- The fixed end of a track tensioner. An M16 screw passes through, its 24 mm hexagon head bears on the rear face, and the track pulls it forward.
- Stands on the outer face of a hull wall, which is backed by a gusset inside.
- Screw axis: 19 mm outside the wall, parallel to it.
- The screw turns in a carriage that can stand up to 0.8 mm off the wall, and must not bind.
- The track's edge runs 40 mm outside the wall and wanders 4 mm sideways.
- Pull: up to 23 kN.
- Mud and water.
- Yearly need: 40.

The screw pulls 19 mm off the wall, so the bracket is a very short cantilever: 23 kN × 19 mm = 440 N m. A block of 19.05 mm S355 plate, 80 mm high, carries that at its welded root with about 90 MPa.

It reaches 14 mm beyond the screw's axis. That just covers the corners of the bolt head, 13.9 mm from its centre, and ends 33 mm from the wall. The track at its nearest is 36 mm away, so 3 mm remain.

The hole is 18.5 mm for the 16 mm screw. Its 1.25 mm of clearance all round lets the screw follow the carriage's 0.8 mm without binding, and still leaves the head a ring to bear on.

The outline and the hole are laser cut in one go. Corners have a 3 mm radius.

The model, in CadQuery:

```python
"""Tension bracket. Origin on the screw's axis, in the front face; x points away from the wall and z to the rear."""

import cadquery as cq

T19 = 19.05
TUB_X = 500
TENSION_X = TUB_X + 19
TENSION_HOLE = 18.5
TENSION_EDGE = 14  # the bracket ends so far outside the screw's axis, clear of the track in its side play

result = (
    cq.Workplane("XY", origin=(TUB_X - TENSION_X, 0, 0))
    .box(TENSION_EDGE - (TUB_X - TENSION_X), 80, T19, centered=(False, True, False))
    .edges("|Z")
    .fillet(3)
    .faces(">Z")
    .workplane(origin=(0, 0, 0))
    .hole(TENSION_HOLE)
)
```
